A servomotor's 20-tooth, module 1 pinion drives this spur wheel, 47 mm away, as the first reduction for a robot's forearm. The wheel sits on a 12.03 mm shaft against a shoulder, with a key 4 mm wide and 10 mm long that stands 1.5 mm proud and is centred 5.5 mm from the shoulder; a housing lid lies 13 mm from the shoulder, and a parallel 12 mm shaft passes 45.5 mm from the axis. It carries up to 6.4 N·m at 1,300 rpm in grease, and 60 are needed a year.

The centre distance fixes the teeth: 2 × 47 / 1 − 20 = 74. The tip circle is 76 mm, which passes the neighbouring shaft by 1.5 mm.

The wheel is 11 mm wide. That covers the whole key and leaves 2 mm to the lid, so it is a plain disc without a hub. The tooth force is only 6.4 / 0.037 = 173 N, about 37 MPa at the tooth root. Wear at speed matters more than strength, so the wheel is 16MnCr5, turned, broached, hobbed and case-hardened.

The bore is ground to 12.00 mm after hardening and grips the shaft by 0.03 mm, so the wheel stays against its shoulder. The keyway clears the top of the key by 0.2 mm, and the key can't push the wheel off centre. Both bore edges have a 0.5 mm chamfer to start the press fit.

CAD program (CadQuery, mm):

```python
"""J4 wheel."""

import math
import cadquery as cq


def polar(radius, angle):
    return radius * math.cos(math.radians(angle)), radius * math.sin(math.radians(angle))


def toothed(m, z, z0, z1):
    """Extrudes involute teeth of 20 degrees, one of them on +x."""
    angle = math.radians(20)
    pitch, base, root, tip = m * z / 2, m * z / 2 * math.cos(angle), m * (z / 2 - 1.25), m * (z / 2 + 1)

    def involute(r):
        a = math.acos(min(base / r, 1))
        return math.tan(a) - a

    def half(r):
        return math.degrees((math.pi * m / 2 - BACKLASH * m) / 2 / pitch + involute(pitch) - involute(r))

    radii = [root + (tip - root) * f for f in (0, 0.1, 0.3, 0.6, 1)]
    outline = cq.Workplane("XY", origin=(0, 0, z0))
    for k in range(z):
        mid, nxt = 360 * k / z, 360 * (k + 1) / z
        outline = (
            outline.spline([polar(r, mid - half(r)) for r in radii])
            .threePointArc(polar(tip, mid), polar(tip, mid + half(tip)))
            .spline([polar(r, mid + half(r)) for r in reversed(radii)])
            .threePointArc(polar(root, (mid + nxt) / 2), polar(root, nxt - half(root)))
        )
    return outline.close().extrude(z1 - z0)


KEY_WIDTH, KEY_SUNK = 4, 2.5
BACKLASH = 0.04  # of the module, off each tooth


def keyway_top(bore):
    return bore / 2 + KEY_WIDTH - KEY_SUNK + 0.2


def keyway(bore, z0, z1):
    return cq.Workplane("XY", origin=(0, 0, z0)).box(
        keyway_top(bore), KEY_WIDTH, z1 - z0, centered=(False, True, False)
    )


MODULE, TEETH = 1, 74
Z0, Z1 = 0, 11
WHEEL_BORE = 12

result = (
    toothed(MODULE, TEETH, Z0, Z1)
    .faces(">Z")
    .workplane(origin=(0, 0, Z1))
    .hole(WHEEL_BORE)
    .faces("|Z")
    .edges(cq.selectors.RadiusNthSelector(0))
    .chamfer(0.5)
    .cut(keyway(WHEEL_BORE, Z0, Z1))
)
```
